- Job: hold the floor and roof of a drone's body at a fixed distance, and tie them together.
- Floor and roof faces are 57 mm apart, measured from the floor's upper face.
- An M4 × 10 screw enters from below through 2 mm of plate. From above comes either an M4 × 10 through 2 mm or an M4 × 12 through 3.5 mm. Plate holes are 4.5 mm.
- Wires and circuit boards run close by, so it should be slim.
- Steady vibration from the rotors, outdoors; no moving parts touch it.
- Needed: 800 a year.

The two plates fix the length at 57 mm; the rest is mine. A round pillar can be faced, chamfered and tapped from bright bar with no other machining, which suits 800 a year.

I take 8 mm bar in 6061-T6. That leaves 2 mm of wall round an M4 thread, and a ring of face outside the plates' 4.5 mm holes for them to rest on.

The screws reach 8 or 8.5 mm into the pillar, about two diameters, which is enough in aluminium. Threads 11 mm deep keep them from bottoming, and 35 mm of solid bar stays between the two. Both ends are alike, so it cannot go in upside down. A 0.3 mm chamfer takes off the burr, so the faces sit flat.

CAD program (OpenSCAD, mm):

```openscad
// Spacer.

$fn = 96;
eps = 0.01;

BOOM_H = 56;
BAY = BOOM_H + 1;  // between floor and roof
SPACER_D = 8;
SPACER_THREAD = 11;

diameter = SPACER_D;
length = BAY;
thread = 4;
depth = SPACER_THREAD;
chamfer = 0.3;

module post() {
    hull() {
        cylinder(d = diameter - 2 * chamfer, h = length);
        translate([0, 0, chamfer])
            cylinder(d = diameter, h = length - 2 * chamfer);
    }
}

difference() {
    post();
    translate([0, 0, length - depth])
        cylinder(d = thread, h = depth + eps);
    translate([0, 0, -eps])
        cylinder(d = thread, h = depth + eps);
}
```
